Students should see the battery and wiring inside a robot's cabinet while it is shut. This part closes the cabinet's open side.

- Datum: the deck under the cabinet's middle, x along the robot, y across, z up.
- The cabinet is 200 mm long (x ±100). Its metal walls end at y −162.7 on both the front and the rear face, and the new side must continue them flush to y −240.
- The top plate overhangs the walls by 1 mm and has 53 mm corners; its underside is at z 499.
- The cabinet's floor is a 5 mm plate on the deck. Its edge runs round the open side too, at x ±96 and y −236, with 48 mm corners.
- Behind each metal edge a strip reaches on to y −185. Its outer face lies 4 mm inside the wall's outer face, and it has M3 threads at y −174, z 50, 250 and 450.
- The metal walls carry the arm, so this side takes only a push by hand.
- It must come off sideways, for service.
- Indoor use, 50 a year.

The side has to be transparent, tough enough for a classroom and bent to 52 mm corners. PET does this: it is laser-cut flat and bent hot over a simple form, which suits 50 a year better than a moulding tool.

At 4 mm thick, it lies on the strips and comes flush with the metal walls. The piece is a U, 200 mm across, with both corners in the one sheet, so no post or joint blocks the view. Past each corner, about 25 mm of flat sheet is left, and 22 mm of it lies against the strip.

Gaps of 0.6 mm at the top, the bottom and both upright seams keep it free of the top plate, the deck and the walls. Inside, its foot lies against the floor plate's edge with no gap, so the bending form must follow that edge: 192 mm across, with 48 mm corners. The arm doesn't rely on it.

Six countersunk M3 screws hold it, three on each end face. They sit 10.7 mm from the sheet's edge, and with them out the side pulls straight off.

The model, in CadQuery:

```python
"""Clear side."""

import cadquery as cq

MOUNT_Z = 650  # upper face of the top plate; this and the deck's height are from the ground
DECK_Z = 141
CORNER = 52
SEAM = 0.6
COVER_M = 3
CABINET_L = 200
CABINET_T = 4
PLATE_T = 10
CABINET_W = 480
CABINET_H = MOUNT_Z - PLATE_T - DECK_Z
CLEAR_Y = -163
LAP_SCREW_IN = 11
LAP_SCREW_Z = (50, 250, 450)
CLEAR = {2.5: 2.9, 3: 3.4, 4: 4.5, 5: 5.5, 6: 6.6, 8: 9}
SUNK_HEAD = 2.24  # times the thread

SIDES = (-1, 1)
HALF_L = CABINET_L / 2

start, side = CLEAR_Y - SEAM / 2, -CABINET_W / 2


def block(inset):
    """The rounded block within the bent sheet's outside, smaller by inset on the three walls."""
    return (
        cq.Workplane("XY", origin=(0, side + inset, SEAM))
        .box(CABINET_L - 2 * inset, start - side - inset, CABINET_H - 2 * SEAM, centered=(True, False, False))
        .edges("|Z")
        .edges("<Y")
        .fillet(CORNER - inset)
    )


part = block(0).cut(block(CABINET_T))

# clearance holes for ISO 10642 screws
for s in SIDES:
    wall = cq.Plane(origin=(s * HALF_L, CLEAR_Y - LAP_SCREW_IN, 0), xDir=(0, 0, 1), normal=(s, 0, 0))
    part = (
        part.copyWorkplane(cq.Workplane(wall))
        .pushPoints([(z, 0) for z in LAP_SCREW_Z])
        .cskHole(CLEAR[COVER_M], SUNK_HEAD * COVER_M, 90, depth=CABINET_T)
    )

result = part
```
